- A bin for loose steel parts has two long side walls that bulge when it is full. This part ties them together halfway along.
- Heights are above the bin's mouth, widths across its centre plane.
- Side walls: 3 mm stainless, 594 mm long. Their inner faces are 473.9 mm apart from 206 mm up to the brim at 636 mm. Below that they slope evenly in to about 94 mm apart at the mouth. Their upper edges are welded to a frame.
- The mouth below height 0 must stay clear, so that parts flow out.
- Filling: 500 kg in 155 L, tipped in from above.
- Oily parts, indoors. One per bin, ten bins a year.

The filling weighs about 32 kN/m³. With 0.4 of that acting sideways, a wall sees some 5.5 kPa where the slope begins. A 3 mm strip spanning 594 mm would reach about 162 MPa; held at its middle, about 40 MPa.

Tie rods would hold the walls too, but each loads them at a point. A full plate supports them along a line and needs only laser cutting, from the same 3 mm stainless as the bin.

Its outline follows the inner faces with 0.05 mm a side, so it drops in from above and is welded. It is 473.8 mm wide at the top and 93.8 mm at the bottom, and ends just above the mouth. The top stops at 426 mm, since above it the pressure is low and the frame holds the walls. Corners have 5 mm radii.

CAD program (OpenSCAD, mm):

```openscad
// Hopper divider. It ties the two sides together in the middle of the bin.
//
// Drawn flat: x runs across the bin from its centre plane, y is the height above the floor. The bin's mouth is at y = 1374.

$fn = 96;

HOPPER_X = [-1620, -1060];
HOPPER_TUBE = 40;
BIN_Z = [1374, 2010];
BIN_KNEE = 1580;
BIN_MOUTH = 100;
BIN_T = 3;
DIVIDER_TOP = 1800;

function long(pair) = pair[1] - pair[0];

BIN_W = long(HOPPER_X) - 2 * HOPPER_TUBE;
BIN_GAP = 0.05;  // the bin drops into its frame
BIN_RUN = (BIN_W - BIN_MOUTH) / 2;

inside = BIN_W / 2 - BIN_T - 2 * BIN_GAP;
rise = BIN_T / 2 * tan(atan2(BIN_RUN, BIN_KNEE - BIN_Z[0]) / 2);
half = [
    [inside - BIN_RUN, BIN_Z[0] + rise],
    [inside, BIN_KNEE + rise],
    [inside, DIVIDER_TOP]
];
corner_r = 5;

module plan() {
    offset(r = corner_r)
        offset(delta = -corner_r)
            polygon(concat(half, [for (i = [2:-1:0]) [-half[i][0], half[i][1]]]));
}

module divider() {
    linear_extrude(height = BIN_T)
        plan();
}

divider();
```
